- Stiffens the thin skin of a drone's wing so that it doesn't buckle between the ribs. Each wing has four under its upper skin and one on its lower.
- The skin is polycarbonate, 0.9 mm thick. It sees about 5 MPa when a 4 g pull-up and 25 K of sun heating come together.
- Measured along the span from the wing's root joint: a metal rib ends at 356 mm and the last rib begins at 1,313 mm. The stringer fills the bay between them.
- It crosses 3 mm ribs at 540, 734, 860 and 1,090 mm, which can be notched for it. The longest free length is 227 mm.
- The wing is 14 mm deep inside at the shallowest place.
- Every gram counts.
- 1,200 a year.

Spruce is stiff for its weight and glues well, and a planed strip only has to be sawn to length. At 954 mm the stringer leaves 1 mm to the metal rib and, as it runs slightly askew with the wing's taper, 2.5 to 4.5 mm to the last one, so it never has to be forced in.

The section is 3 x 5 mm, standing on its narrow edge. Upright, its second moment is 3 x 5³ / 12 = 31 mm⁴; laid flat it would be 11 mm⁴ for the same wood. The 3 mm edge is still wide enough for a glue line, and 5 mm of height leaves plenty of rib under the notch, even where the wing is only 14 mm deep.

One stringer weighs about 6 g. The ends are cut square and there are no holes, so all ten are alike and fit either wing.

The model, in build123d:

```python
"""Stringer B. x runs along it from its inner end, 357 mm out from the wing's root joint; z = 0 is the edge on the skin, and z points into the wing."""

from collections import namedtuple
from functools import cache
from build123d import *

Panel = namedtuple("Panel", "root tip span thickness camber flap_chord flap_from servo_y cable_share stringer ribs")
WING = Panel(305, 175, 1322, 0.135, 0.025, 50, 738, 790, 0.37, (3, 5), (0, 115, 230, 540, 734, 860, 1090, 1313))  # aileron, servo and ribs
TAIL = Panel(258, 120, 403, 0.10, 0, 42, 20, 158, 0.43, (3, 4), (0, 70, 135, 215, 300, 394))  # ruddervator and ribs
Stringers = namedtuple("Stringers", "panel start length upper lower")
STRINGERS = {"A": Stringers(WING, 11, 331, (0.135, 0.215, 0.32, 0.42, 0.51, 0.81), (0.11, 0.215, 0.32, 0.42, 0.51, 0.665, 0.795)),
             "B": Stringers(WING, 357, 954, (0.32, 0.42, 0.51, 0.73), (0.72,)), "C": Stringers(WING, 357, 376, (0.135, 0.215, 0.82), (0.11, 0.215, 0.82)),
             "D": Stringers(WING, 357, 417, (), (0.32, 0.42, 0.51)), "E": Stringers(WING, 840, 472, (), (0.42,)), "F": Stringers(WING, 119, 223, (0.66,), ()),
             "G": Stringers(TAIL, 4, 391, (0.5, 0.63, 0.76), (0.7,)), "H": Stringers(TAIL, 4, 209, (0.35,), ()),
             "J": Stringers(TAIL, 4, 139, (), (0.35, 0.5, 0.6)), "K": Stringers(TAIL, 208, 185, (), (0.53,))}


def make_stringer(run):
    with BuildPart() as stringer:
        Box(run.length, *run.panel.stringer, align=(Align.MIN, Align.CENTER, Align.MIN))
    return stringer.part


made = cache(lambda make, *sizes: make(*sizes))  # one solid for all copies of a piece

result = made(make_stringer, STRINGERS['B'])
```
